In a rack of 180 test tubes, 15 mm in diameter and 100 mm long, this shelf keeps the tubes upright under a row of filling needles. The tubes stand on a lower shelf that carries their weight; this one meets them about 78 mm above their feet. Measure from the front edges of the two side walls and from the rack's centre line. Twelve tubes stand side by side at 21 mm pitch, symmetrically, in 15 rows at 17 mm pitch, the first row 12 mm back. The walls are 6 mm thick and 252 mm apart, and can be slotted at 52 and 232 mm from the front. A trough begins 262.5 mm back. Drops of acid and buffer fall on it. 150 racks are made a year.

The shelf only guides the tubes, so 3 mm acrylic is enough, and it resists the dilute media. The holes are 15.5 mm, which lets a tube drop in and holds it within a quarter of a millimetre of centre at this height.

At 17 mm pitch only 1.5 mm of material is left between one row and the next. That decides the process: a laser puts no force on such thin webs, where a cutter could snap them. They remain the weak spot if someone leans on an empty rack.

The plate is 252 mm wide and 262 mm deep, so it ends just in front of the trough. Two tabs on each side, 30 mm long and 6 mm deep, pass through the slotted walls and end flush outside. They hold the shelf at its height while the adhesive cures.

CAD program (CadQuery, mm):

```python
"""Rack top. Its underside lies on z = 0, and y = 0 is 18 mm in front of the side walls' front edges."""

import cadquery as cq


def spaced(count, pitch, middle=0):
    return [middle + (k - (count - 1) / 2) * pitch for k in range(count)]


CHANNEL_PITCH = 21
RACK_PITCH = 17
FIRST_ROW = 30
TUBE_D = 15
CHANNEL_X, RACK_ROWS = spaced(12, CHANNEL_PITCH), [FIRST_ROW + k * RACK_PITCH for k in range(15)]
RACK_W = 252
RACK_FRONT = 18
RACK_WALL = 6
RACK_TABS = (70, 250)
RACK_T = (6, 3, 3)
TROUGH = (250, 39, 58)
TROUGH_Y = 300
RACK_TAB_W = 30
TUBES = [(x, y) for y in RACK_ROWS for x in CHANNEL_X]

t = RACK_T[2]
d = TUBE_D + 0.5
back = TROUGH_Y - TROUGH[1] / 2 - 0.5

tabs = (
    cq.Workplane("XY")
    .pushPoints([(0, y) for y in RACK_TABS])
    .rect(RACK_W + 2 * RACK_WALL, RACK_TAB_W)
    .extrude(t)
)

plate = (
    cq.Workplane("XY")
    .center(0, (RACK_FRONT + back) / 2)
    .rect(RACK_W, back - RACK_FRONT)
    .extrude(t)
    .union(tabs)
    .faces(">Z")
    .workplane(origin=(0, 0, 0))
    .pushPoints(TUBES)
    .hole(d)
)

result = plate
```
